This part ties together the tops of four frame posts in a centrifuge and carries the lid's hinges and lock. Measured from the centreline, the housing's front and the post tops, M5 post screws stand at x ±244, y 16.5, 42.5, 546 and 572; the chamber's mouth is 474 mm across at y 288; lock brackets hang from M5 screws at x ±135, y 33 and 53; and strikers 29 x 3 mm drop through at x ±160, y 16. The lid's gas springs and their brackets pass through at x ±231 to ±258, y 471 to 507; as it opens, the brackets first swing 5 mm forward, and the springs then lean back to y 530. Two hinge leaves, 60 mm wide at x ±170, bolt to an upright face at y 588.5, with M5 screws at x ±150 and ±190, 18.5 mm down, and each pulls up with 130 N. An M18 x 1 sensor screws in at x -180, y 75; M4 screws pass at x ±197, y 18, and a cable grommet for a 24 mm hole sits at x 150, y 552. Yearly need: 300.

One flat sheet can meet the posts, lock and mouth, but the hinges need an upright face. I cut the deck from 3 mm S235 by laser and bend its rear edge down, so hinges and lock share one piece and their distance doesn't depend on a joint.

The bent apron is 404 mm wide, just past the leaves' outer edges at ±200. It is 42 mm deep, which puts the hinge screws well below the 4 mm inside bend. Clinch nuts in it give the M5 screws full threads that 3 mm of steel can't.

Beside the mouth 33 mm of sheet remains. The spring windows are 48 x 72 mm, from y 461 to 533, and reach further to the rear, where the springs lean when the lid is open. The striker windows are 35 x 12 mm, which leaves only 6 mm of steel ahead of them; the lock's pull therefore goes into the bracket screws behind. Zinc plating protects the sheet and keeps the sensor's thread usable.

The part in FreeCAD (millimetres):

```python
"""Top deck."""

import math

import FreeCAD as App
import Part
from FreeCAD import Vector

DEPTH = 590
SKIN = 1.5
TOP = 590
BACK = DEPTH - SKIN
AXIS_Y = 288
ROOF_T = 3
DECK_HALF = 270
DECK_FRONT = 4
ROOF_LOW = TOP - SKIN - ROOF_T
POST_X = 262
POST_W = 56
POST_HOLE = 18
POST_PITCH = 26
POST_YS = (SKIN + POST_W / 2, BACK - SKIN - POST_W / 2)
POST_SPOTS = [(s * (POST_X - POST_HOLE), y + k * POST_PITCH / 2) for s in (-1, 1) for y in POST_YS for k in (-1, 1)]
APRON_HALF, APRON_H = 202, 42
CABLE_HOLE = 24
LUG_X = 197
LUG_SCREW_Y = 18
LINER_R = 4
HARNESS_AT = (150, 552)
HINGE_X = 170
HINGE_Z = 603
LEAF_PITCH = 40
FIXED_LEAF_HOLE = 36
SPRING_SLOT, SPRING_SLOT_AT = (48, 72), (238, 497)
LOCK_Y = 16
LOCK_FACE = 155
HOOK_X = 157
HOOK_T = 6
LOCK_BOLT_X = LOCK_FACE - 20
LOCK_BOLT_YS = (33, 53)
STRIKER_X = HOOK_X + HOOK_T / 2
STRIKER_SLOT = (35, 12)
LID_SENSOR = (18, 36)
LID_SENSOR_AT = (-180, 75)
RIM_HOLE = 237
CLEARANCE = {3: 3.4, 4: 4.5, 5: 5.5, 6: 6.6, 8: 9}
CLINCH_HOLE = {4: 5.4, 5: 6.4}
REAR = Vector(0, 1, 0)
FRONT = Vector(0, -1, 0)
UP = Vector(0, 0, 1)
DOWN = Vector(0, 0, -1)


def block(xs, ys, zs, r):
    """A box between two values on each axis, its upright edges rounded."""
    size = [abs(b - a) for a, b in (xs, ys, zs)]
    box = Part.makeBox(*size, Vector(min(xs), min(ys), min(zs)))
    return box.makeFillet(r, [e for e in box.Edges if e.BoundBox.ZLength > size[2] / 2])


def about(half, middle=0):
    return middle - half, middle + half


def holes(starts, way, d, depth):
    return [Part.makeCylinder(d / 2, depth, Vector(*start), way) for start in starts]


def level(spots, z):
    return [(x, y, z) for x, y in spots]


def windows(spots, size, r, z, depth):
    return [block(about(size[0] / 2, x), about(size[1] / 2, y), (z, z + depth), r) for x, y in spots]


def flange(corner, out, up, length, height, t, r):
    """A square bend and its leg. corner: the middle of the outer mould line; out: along the sheet toward it; up: along the leg."""
    outer = r + t
    side = out.cross(up)
    start = corner - side * (length / 2)

    def at(u, v):
        return start + out * u + up * v

    def arc(radius):
        k = radius * math.sqrt(0.5)
        return Part.Arc(at(-outer, outer - radius), at(-outer + k, outer - k), at(-outer + radius, outer)).toShape()

    leg = Part.makePolygon([at(0, outer), at(0, height), at(-t, height), at(-t, outer)])
    root = Part.makeLine(at(-outer, t), at(-outer, 0))
    profile = Part.Face(Part.Wire([arc(outer)] + leg.Edges + [arc(r), root]))
    return profile.extrude(side * length)


def roof_openings(z, depth):
    """What passes both the top deck and the housing on it."""
    return (
        holes([(0, AXIS_Y, z)], UP, 2 * RIM_HOLE, depth)
        + holes(level(POST_SPOTS, z), UP, CLEARANCE[5], depth)
        + holes(level([HARNESS_AT], z), UP, CABLE_HOLE, depth)
        + holes([(s * LUG_X, LUG_SCREW_Y, z) for s in (-1, 1)], UP, CLEARANCE[4], depth)
        + windows([(s * STRIKER_X, LOCK_Y) for s in (-1, 1)], STRIKER_SLOT, 3, z, depth)
        + windows([(s * SPRING_SLOT_AT[0], SPRING_SLOT_AT[1]) for s in (-1, 1)], SPRING_SLOT, 4, z, depth)
    )


LEAF_XS = [s * HINGE_X + k * LEAF_PITCH / 2 for s in (-1, 1) for k in (-1, 1)]
LOCK_BOLTS = [(s * LOCK_BOLT_X, y) for s in (-1, 1) for y in LOCK_BOLT_YS]

bend = ROOF_T + LINER_R
deck = block(about(DECK_HALF), (DECK_FRONT, BACK - bend), (0, ROOF_T), 4)
apron = flange(Vector(0, BACK, ROOF_T), REAR, DOWN, 2 * APRON_HALF, APRON_H, ROOF_T, LINER_R)
deck = deck.fuse(apron).removeSplitter()

openings = roof_openings(0, ROOF_T)
openings += holes(level(LOCK_BOLTS, 0), UP, CLEARANCE[5], ROOF_T)
openings += holes(level([LID_SENSOR_AT], 0), UP, LID_SENSOR[0], ROOF_T)
openings += holes([(x, BACK, HINGE_Z - FIXED_LEAF_HOLE - ROOF_LOW) for x in LEAF_XS], FRONT, CLINCH_HOLE[5], ROOF_T)

result = deck.cut(openings).removeSplitter()
Part.show(result)
```
